A power inlet signals an outside contactor through this central contact, which has to part before the power pins do; it carries about 2 A. The connector fixes the front: 6 mm in diameter, 40 mm long from the inlet's floor, which is the datum. Behind the floor it passes a 6.4 mm hole in a carrier that ends at 7 mm and must hold it against pull. It then crosses an open well and ends in a hexagonal pocket, 10.6 mm across flats, between 55.3 and 68.3 mm. There a 16 to 12 AWG wire enters from the back, 1 mm off the axis, and an M4 x 6 flat-point set screw clamps it from the other side at 63 mm, with 1 N m. One goes into each of 4,000 inlets a year.

The wire end lies 68 mm behind the floor, so the contact is long: 108 mm in all. I make it in one piece from 10 mm hexagon bar in brass C360, nickel plated. The hexagon runs on from the pocket to 7 mm behind the floor. Its flats stop the pin turning on its axis, so the screw stays where a key can reach it, and its front shoulder bears on the carrier when the connector pulls.

Ahead of that it is turned to 6 mm, with a 1 mm nose radius.

The wire bore is 4.2 mm wide and 10 mm deep, and 1 mm off centre. That leaves 3.9 mm of brass above it for the M4 thread and 1.9 mm below. The hole is tapped 1.3 mm past the bore's axis, so the screw closes to about 0.9 mm2 and still grips 16 AWG, which has 1.3.

CAD program (OpenSCAD, mm):

```openscad
// Pilot pin, its nose toward +z. The inlet's floor is at z = FACE_Z, 19 mm ahead of the origin.

$fn = 96;

JOINT_Z = 12;
FACE_Z = 19;
PILOT_TAIL_Z = -49;
PILOT_D = 6;
TIP_D = 4;
PILOT_L = 40;
PILOT_AF = 10;
PILOT_WIRE_D = 4.2;
PILOT_DEPTH = 10;
PILOT_OFFSET = 1;
PILOT_M = 4;
PILOT_SET_Z = -44;
PILOT_SET_DEPTH = 7.3;
WIRE_CHAMFER = 0.5;
eps = 0.01;

// A blind hole along +z that ends in the drill's point, with a chamfered mouth.
module drilled(d, depth, chamfer) {
    rotate_extrude()
        polygon([
            [0, -eps],
            [d / 2 + chamfer + eps, -eps],
            [d / 2, chamfer],
            [d / 2, depth],
            [0, depth + 0.3 * d]
        ]);
}

// A round pin along +z with a filleted top edge.
module round_pin(d, h, fillet) {
    rotate_extrude()
        polygon(concat(
            [[0, 0], [d / 2, 0]],
            [for (i = [0 : 24])
                let (a = i * 90 / 24)
                [d / 2 - fillet + fillet * cos(a), h - fillet + fillet * sin(a)]],
            [[0, h]]
        ));
}

difference() {
    union() {
        translate([0, 0, PILOT_TAIL_Z])
            cylinder(r = PILOT_AF / 2 / cos(30), h = JOINT_Z - PILOT_TAIL_Z, $fn = 6);
        translate([0, 0, JOINT_Z - eps])
            round_pin(PILOT_D, FACE_Z + PILOT_L - JOINT_Z + eps, (PILOT_D - TIP_D) / 2);
    }
    translate([0, -PILOT_OFFSET, PILOT_TAIL_Z])
        drilled(PILOT_WIRE_D, PILOT_DEPTH, WIRE_CHAMFER);
    translate([0, PILOT_AF / 2 + eps, PILOT_SET_Z])
        rotate([90, 0, 0])
            cylinder(d = PILOT_M, h = PILOT_SET_DEPTH + eps);
}
```
